The floor closes the underside of a benchtop circuit board mill, 292 x 457 mm, and carries its electrics; 100 are needed a year. From its centre (x right, y rear), side rails have M3 threads at x ±140, y 0, ±102, ±204, and M6 foot studs pass at x 0, ±132, y ±220.5. On top stand a 0.9 kg supply at (62, -95.5), M4 threads 3 deep at ±25, ±75; stepper drives at x -85, y -166.5, -96.5, -26.5, M3 at ±(22, 28); a spindle drive at (-75, 126.5), M3 at ±(30, 18); relays at (85, 56.5), M3 at x ±22, and (-15, 156.5), M3 at y ±24; a board at (75, 136.5) on 4.2 mm standoffs at ±45, ±50; and an M4 earth stud at (-120, 166.5). A 4 mm hex key passes at (±97.5, 76.5), (±131.5, 76.5) and (±13, -163.5). Cooling air enters from below, 6 mm above the bench.

This is a flat plate with many holes, so I cut it by laser from 3 mm 5052 sheet; nothing needs a bend. Taken as a 232 mm wide strip across 280 mm, it sags about 0.1 mm under the supply's 9 N. Half the thickness would sag eight times as much. With 6 mm screws, 3 mm of sheet also leaves just the 3 mm that the supply's threads allow.

The rail holes are countersunk. The units' holes are plain, 4.5 mm for M4 and 3.4 mm for M3, and the standoffs' holes are reamed to 4.2 mm. The earth stud gets an M4 thread in the sheet itself. Six 6 mm holes let the hex key through.

Twenty slots of 30 x 4 mm lie in two rows between the units and give about 2,300 mm² for air. The sheet is painted black, but threads and screw seats stay bare, so that the screws connect the frame to earth.

The part in FreeCAD (millimetres):

```python
"""Floor."""

import FreeCAD as App
import Part
from FreeCAD import Vector

TOOL_CHANGE = 10  # X runs on past its 305 until the spindle stands 7.5 ahead of the table; there a tool goes straight in and out from below
X_RANGE = (-140 - TOOL_CHANGE, 165)
PLATE, SHEET = 16, 3
TABLE_W, TABLE_L = 292, 457
FOOT_X = 132
RAIL_W = 12
X_SHAFT_X = 114.5
RAIL_X = (TABLE_W - RAIL_W) / 2
END_YS = (PLATE / 2, TABLE_L - PLATE / 2)
RAIL_SCREW_YS = [TABLE_L / 2 + 102 * k for k in range(-2, 3)]
ACCESS_D, ACCESS_Y = 6, 305  # holes for a 4 mm hex key in floor and deck; the row under the bushing blocks' screws
SUPPLY_AT = (62, 133)
DRIVES_AT = [(-85, 62 + 70 * k) for k in range(3)]
SPINDLE_DRIVE_AT, RELAY_AT, VACUUM_RELAY_AT, EARTH_AT = (-75, 355), (85, 285), (-15, 385), (-120, 395)
BOARD_AT = (75, 365)
BOARD_W = 100
BOARD_L = 110
BOARD_INSET = 5
STANDOFF_D = 4.2
BOARD_HOLES = [(i * (BOARD_W / 2 - BOARD_INSET), j * (BOARD_L / 2 - BOARD_INSET)) for i in (-1, 1) for j in (-1, 1)]
NUT_BLOCK_T = 14
LEG_Y = 189
CLEARANCE = {3: 3.4, 4: 4.5, 5: 5.5, 6: 6.6}
SUNK_HEAD = 2.24


def around(place, spots):
    """These spots, moved along with the unit that stands at place."""
    return [(place[0] + x, place[1] + y) for x, y in spots]


def plain(d, spots):
    """Round holes through the sheet; y counts from the front edge of the table."""
    return [Part.makeCylinder(d / 2, SHEET, Vector(x, y - TABLE_L / 2, 0)) for x, y in spots]


def sunk(size, spots):
    """Holes for countersunk screws that enter from below."""
    d, head = CLEARANCE[size], SUNK_HEAD * size
    depth = (head - d) / 2
    holes = []
    for x, y in spots:
        cone = Part.makeCone(head / 2, d / 2, depth, Vector(x, y - TABLE_L / 2, 0))
        shank = Part.makeCylinder(d / 2, SHEET - depth, Vector(x, y - TABLE_L / 2, depth))
        holes.append(cone.fuse(shank))
    return holes


def slot(x, y, length, width):
    """A slot along x through the sheet, centred on x, y."""
    a, r = (length - width) / 2, width / 2
    outline = Part.Wire([
        Part.LineSegment(Vector(x - a, y - r, 0), Vector(x + a, y - r, 0)).toShape(),
        Part.Arc(Vector(x + a, y - r, 0), Vector(x + a + r, y, 0), Vector(x + a, y + r, 0)).toShape(),
        Part.LineSegment(Vector(x + a, y + r, 0), Vector(x - a, y + r, 0)).toShape(),
        Part.Arc(Vector(x - a, y + r, 0), Vector(x - a - r, y, 0), Vector(x - a, y - r, 0)).toShape(),
    ])
    return Part.Face(outline).extrude(Vector(0, 0, SHEET))


RAIL_SPOTS = [(x, y) for x in (RAIL_X, -RAIL_X) for y in RAIL_SCREW_YS]
SUPPLY_SPOTS = around(SUPPLY_AT, [(x, y) for x in (-25, 25) for y in (-75, 75)])
DRIVE_SPOTS = [spot for place in DRIVES_AT for spot in around(place, [(-22, -28), (22, 28)])]
SPINDLE_DRIVE_SPOTS = around(SPINDLE_DRIVE_AT, [(-30, -18), (30, 18)])
RELAY_SPOTS = around(RELAY_AT, [(-22, 0), (22, 0)])
VACUUM_RELAY_SPOTS = around(VACUUM_RELAY_AT, [(0, -24), (0, 24)])
FEET = [(x, y) for y in END_YS for x in (-FOOT_X, 0, FOOT_X)]
STANDOFFS = around(BOARD_AT, BOARD_HOLES)
NUT_SCREW_Y = LEG_Y + 19 + NUT_BLOCK_T / 2
ACCESS_HOLES = [*((shaft + x, ACCESS_Y) for shaft in (X_SHAFT_X, -X_SHAFT_X) for x in (-17, 17)),
                *((x, NUT_SCREW_Y + X_RANGE[0]) for x in (-13, 13))]

floor = Part.makeBox(TABLE_W, TABLE_L, SHEET, Vector(-TABLE_W / 2, -TABLE_L / 2, 0))

# air comes in beside the drives
slots = [slot(x, y + 12 * (k - 4.5), 30, 4) for x, y in ((-25, -100), (-10, 65)) for k in range(10)]

holes = [
    *sunk(3, RAIL_SPOTS),
    *plain(CLEARANCE[4], SUPPLY_SPOTS),
    *plain(CLEARANCE[3], DRIVE_SPOTS + SPINDLE_DRIVE_SPOTS + RELAY_SPOTS + VACUUM_RELAY_SPOTS),
    *plain(4, [EARTH_AT]),  # tapped M4
    *plain(CLEARANCE[6], FEET),
    *plain(STANDOFF_D, STANDOFFS),
    *plain(ACCESS_D, ACCESS_HOLES),  # the hex key's way through a sheet, between the electrics
]

result = floor.cut(slots + holes)
Part.show(result)
```
